At each end of a short conveyor deck, fingers and litter must be kept from the place where the belt turns round its roller. Take the deck's middle and the underside of its 2 mm floor sheet as datums. The roller's axis lies 271 mm out and 51 mm up. With the belt on, its radius is 27 mm, and the belt is 416 mm wide. Tensioning moves one roller 6 mm each way, and the guard has to follow. M3 screws come up through slots in the floor, 235 mm out, at the middle and 145 mm to each side. Side covers stand 432 mm apart, and the side plates leave room up to 36 mm high at the deck's end. It carries no load beyond knocks from parcels. Two per machine makes 1,000 a year.

One bent strip of 2 mm 5052 aluminium can close the underside and guard the belt together. A 20 mm foot lies on the floor sheet. From there the strip slopes up to the deck's end, 300 mm out, and finishes in an upright lip whose top is 35 mm above the datum.

The lip's inner top edge is √(27² + 16²) = 31.4 mm from the roller's axis, so 4.4 mm remains to the belt: too little for a finger, enough to run free. Three M3 nuts are pressed into the foot, so the strip is loosened, slid after the belt and tightened from below. At 431.4 mm wide it leaves 0.3 mm to each side cover. The lip is within reach of hands, so its edges are broken before powder coating.

The model, in CadQuery:

```python
"""End strip."""

import math
import cadquery as cq


def sin(degrees):
    return math.sin(math.radians(degrees))


def cos(degrees):
    return math.cos(math.radians(degrees))


CLINCH_HOLE = {3: 4.2, 4: 5.4, 5: 6.4}  # self-clinching nuts
SHEET_T = 2
DECK_HALF = 300
DECK_INSIDE = 216
KEEL_RISE = 18
LIP_TOP = 35
END_FOOT = 228
END_BEND = 248
END_SCREWS = [(235, y) for y in (-145, 0, 145)]
END_SECTION = [(END_FOOT, SHEET_T), (END_BEND, SHEET_T), (DECK_HALF, KEEL_RISE), (DECK_HALF, LIP_TOP)]
TUB_SEAM = 0.3


def bend_angles(line):
    ways = [math.degrees(math.atan2(b[1] - a[1], b[0] - a[0])) for a, b in zip(line, line[1:])]
    return ways, [(b - a + 180) % 360 - 180 for a, b in zip(ways, ways[1:])]


def folded(line, t, half_width):
    """A bent sheet with its section in XZ: the metal lies to the left of the line, and each bend's inside radius is t."""
    ways, bends = bend_angles(line)
    turns = [0, *bends, 0]
    other = [
        (x + t / cos(turn / 2) * -sin(way + turn / 2), z + t / cos(turn / 2) * cos(way + turn / 2))
        for (x, z), way, turn in zip(line, [ways[0], *ways], turns)
    ]
    sheet = (
        cq.Workplane("XZ")
        .workplane(offset=-half_width)
        .polyline([*line, *other[::-1]])
        .close()
        .extrude(2 * half_width)
    )
    for under, over, bend in zip(line[1:], other[1:], bends):
        for (x, z), radius in ((under, 2 * t if bend > 0 else t), (over, t if bend > 0 else 2 * t)):
            sheet = sheet.edges(cq.selectors.NearestToPointSelector((x, 0, z))).fillet(radius)
    return sheet


def make_end_strip():
    """Shuts the deck under a roller, and guards the belt's nip; its foot lies on the tray."""
    holes = (
        cq.Workplane("XY", origin=(0, 0, SHEET_T))
        .pushPoints(END_SCREWS)
        .circle(CLINCH_HOLE[3] / 2)
        .extrude(SHEET_T)
    )
    return folded(END_SECTION, SHEET_T, DECK_INSIDE - TUB_SEAM).cut(holes)


result = make_end_strip()
```
